A robot's laser scanner looks out through a slot round the front of its base. Design the piece that forms the slot's bottom and closes it behind the scanner. Volume is 1,000 a year.

The datum is the robot's axis at floor level, front toward -y. The scanner is 70 mm across, centred at y = -175, with its window between z = 161 and 184. It wants at least 220° of free view.

Below is a skirt with its rim at z = 133, radius 243.5, and a 3 mm lip standing up inside. Above is a cover with its underside at z = 188. M4 threads lie over it at (±50, -114.5) and (±170, -73). At the sides that cover comes down along a slant, from y = -36 at z = 188 to y = -20 at z = 133. Its skin there is 3 mm thick, with an outer radius of 246.3 at z = 188 and 243.5 at z = 133.

Four floor sensors at radius 220, z = 192 look outward and down, 40° from vertical, and must see past your part. It gets dust and damp cloths.

Floor, rear wall and visible edge form one curved surface, which suits an ABS moulding with 3 mm walls, drawn vertically.

The floor lies at z = 157, 4 mm under the scanner's window. The rear wall runs straight at y = -125 for 170 mm, 15 mm behind the scanner, then slants back toward the sides. Seen from the scanner, its outer ends lie 27° behind square, so the view is about 230°. The wall has 2° of draft.

On top of the wall an 18 mm deep flange lies under the cover and takes the four screws, hidden from outside.

The outer edge slopes in from radius 243.5 at the skirt to about 236 at the floor. The floor sensors' sight lines pass about 13 mm outside it. A rebate laps the skirt's lip, so the joint is closed to a direct view. The ends follow the cover's slant with a 0.5 mm gap. To close the slot there, the outer wall behind the rear wall's ends must also reach the cover's skin, whose inside lies at radius 242 to 243. A wall that rose from the floor's edge, at radius 234, would leave an opening 7 to 10 mm wide and 31 mm high into the base at each side, open to dust, wet cloths and small fingers. So it rises from the skirt's edge instead, at radius 243.3, and leans in to 242.3 at the top for its draft. The joint with the cover is then 0.5 mm wide over most of its height and about 1 mm at the top. The rear wall runs on in its own line to meet this outer wall, so the scanner loses no view.

CAD program (CadQuery, mm):

```python
"""Slot floor."""

import math
import cadquery as cq

WALL = 3
SEAM = 0.3
DRAFT = 1
LIP_H = 3
CLEAR = {3: 3.4, 4: 4.5, 5: 5.5, 6: 6.6}
SKIRT_Z, SKIRT_R = 133, 243.5
SLOT_Z0, SLOT_Z1, SLOT_R = 157, 188, 237.5
SLOT_END_TOP, SLOT_END_FOOT = -36, -20
SLOT_BACK_Y, SLOT_BACK_X, SLOT_SIDE_Y, SLOT_FLANGE = -125, 85, -50, 18  # back wall of the laser slot


def pair(x, y):
    return [(x, y), (-x, y)]


def between(z, r0, z0, r1, z1):
    return r0 + (r1 - r0) * (z - z0) / (z1 - z0)


SLOT_SCREWS = pair(50, -114.5) + pair(170, -73)


def turned(profile):
    """The profile revolved about z, all round."""
    return cq.Workplane("XZ").polyline(profile).close().revolve(360, (0, 0), (0, 1))


FAR = 300


def rebate(r, z):
    return [(r - 1.3, z + LIP_H + SEAM), (r - 1.25, z + SEAM)]


def behind_slot(back):
    """In plan, all that lies behind the back wall of the laser slot, moved back by so much."""
    slope = (SLOT_SIDE_Y - SLOT_BACK_Y) / (SKIRT_R - SLOT_BACK_X)
    side = SLOT_BACK_Y + back * math.hypot(1, slope)
    knee = SLOT_BACK_X + (SLOT_BACK_Y + back - side) / slope
    half = [(knee, SLOT_BACK_Y + back), (FAR, side + slope * (FAR - SLOT_BACK_X)), (FAR, FAR)]
    return half + [(-x, y) for x, y in half[::-1]]


def slot_step(less):
    """The step that closes the laser slot, less a wall for its inside. Its outer wall rises from the skirt's edge, so that it meets the cover's skin at the slot's ends."""
    z0, z1 = SKIRT_Z - 2 * less, SLOT_Z1 - less
    lean = (z1 - z0) * math.tan(math.radians(2 * DRAFT))
    step = (
        cq.Workplane("XY", origin=(0, 0, z0))
        .polyline(behind_slot(less - lean)).close()
        .workplane(offset=z1 - z0)
        .polyline(behind_slot(less)).close()
        .loft(ruled=True)
    )
    floor, r = SLOT_Z0 - 1 - 2 * less, SKIRT_R - 0.2 - less
    return step.intersect(turned([(0, floor), (SLOT_R - 1.5 - less, floor), (r, z0 + 4), (r - lean / 2, z1), (0, z1)]))


def slot_end(y):
    """All behind the slanted ends of the laser slot, moved by y."""
    end = lambda z: (between(z, SLOT_END_FOOT, SKIRT_Z, SLOT_END_TOP, SLOT_Z1) + y, z)
    foot, top = SKIRT_Z - 1, SLOT_Z1 + 1
    return cq.Workplane("YZ").polyline([end(foot), end(top), (FAR, top), (FAR, foot)]).close().extrude(FAR, both=True)


SLOT_SKIN = [(SKIRT_R, SKIRT_Z + SEAM), (SKIRT_R - 0.1, SKIRT_Z + 4.5), (SLOT_R + 0.4, SLOT_Z0 - 1.3), (SLOT_R - 1.3, SLOT_Z0), (0, SLOT_Z0)]

skin = turned(SLOT_SKIN + [(0, SLOT_Z0 - WALL), (SLOT_R - 2.2, SLOT_Z0 - WALL), (SKIRT_R - 2.9, SKIRT_Z + LIP_H + SEAM)] + rebate(SKIRT_R, SKIRT_Z))

flange_plane = cq.Workplane("XY", origin=(0, 0, SLOT_Z1 - WALL - 1))
opening = (
    flange_plane.polyline(behind_slot(SLOT_FLANGE)).close().extrude(WALL + 2)
    .intersect(flange_plane.circle(SLOT_R - 8).extrude(WALL + 2))
)

screws = (
    cq.Workplane("XY", origin=(0, 0, SLOT_Z0))
    .pushPoints(SLOT_SCREWS)
    .circle(CLEAR[4] / 2)
    .extrude(SLOT_Z1 - SLOT_Z0)
)

result = (
    skin
    .union(slot_step(0))
    .cut(slot_step(WALL))
    .cut(slot_end(-0.5))
    .cut(opening)
    .cut(screws)
)
```
